A loose cover over the open front part of a 200 °C bath needs a top plate that carries its other pieces and closes its rear side. In mm from the centreline and back from the deck's front edge, the tank's mouth is 174 wide and runs from 38 to a folded edge of the control head at 221; the plate's top lies 13 above the deck. Two U-shaped strips of 1.21 mm stainless steel stand on edge under it, both open at the rear and ending at 217.6: a skirt 250 wide, its front at 13 with R26 corners, which rests on the deck, and a lip 171 wide that enters the mouth, its front at 39.5. A plastic handle sits on top at 130, with 3.5 mm screws from below at ±51, and the user lifts everything by it; hot vapour and condensate wet the underside, and 2,000 a year are made.

The plate must close the rear that the skirt leaves open, and nothing but weight holds the lid down. I laser-cut it from 1.21 mm stainless steel 304, the same steel and gauge as the strips, so that they weld together easily and stand hot vapour.

The plate is 254 mm wide and reaches from 11 to 220 mm behind the deck's edge. It stands 2 mm past the skirt at the front and sides, and its R28 front corners follow the skirt's R26.

The rear edge is bent down 13 mm, as far as the skirt reaches. That flange closes the U, rests on the deck on both sides of the tank's mouth and stiffens the edge that has no strip beneath it. It ends 1 mm before the control head, so the lid lifts straight up.

Two 4.2 mm holes, 102 mm apart, take the handle's screws. The plate weighs 254 x 218 x 1.21 mm x 7.9 g/cm³ = 0.53 kg.

The model, in OpenSCAD:

```openscad
// The lid's top plate. y counts back from the deck's front edge;
// z = 0 is the plate's top, 13 above the deck.

$fn = 96;

SHEET = 1.21;
CLEAR = 4.2;
LID_W = 254;
LID_FRONT = 11;
LID_REAR = 220;
LID_H = 13;
LID_CORNER = 28;
HANDLE_Y = 130;
HANDLE_PITCH = 102;
BOTH = [-1, 1];
eps = 0.01;

module holes(places, d, reach = 5) {
    for (at = places)
        translate(at) cylinder(d = d, h = 2 * reach, center = true);
}

// A bend of radius t that starts on the x axis and rises toward +y, to a height.
// Its foot reaches eps back into the sheet that it continues.
module flange(length, t, height) {
    steps = $fn / 4;
    outer = [for (i = [0 : steps]) let (a = -90 + 90 * i / steps)
        [2 * t * cos(a), 2 * t + 2 * t * sin(a)]];
    inner = [for (i = [0 : steps]) let (a = -90 * i / steps)
        [t * cos(a), 2 * t + t * sin(a)]];

    rotate([90, 0, 90])
        linear_extrude(length, center = true)
            polygon(concat(
                [[-eps, 0]], outer,
                [[2 * t, height], [t, height]],
                inner, [[-eps, t]]
            ));
}

module plan() {
    hull() {
        for (s = BOTH)
            translate([s * (LID_W / 2 - LID_CORNER), LID_FRONT + LID_CORNER])
                circle(LID_CORNER, $fn = 192);
        translate([-LID_W / 2, LID_REAR - 2 * SHEET - 1])
            square([LID_W, 1]);
    }
}

module lid() {
    difference() {
        union() {
            translate([0, 0, -SHEET]) linear_extrude(SHEET) plan();
            translate([0, LID_REAR - 2 * SHEET, 0])
                rotate([0, 180, 0]) flange(LID_W, SHEET, LID_H);
        }
        holes([for (s = BOTH) [s * HANDLE_PITCH / 2, HANDLE_Y, 0]], CLEAR);
    }
}

lid();
```
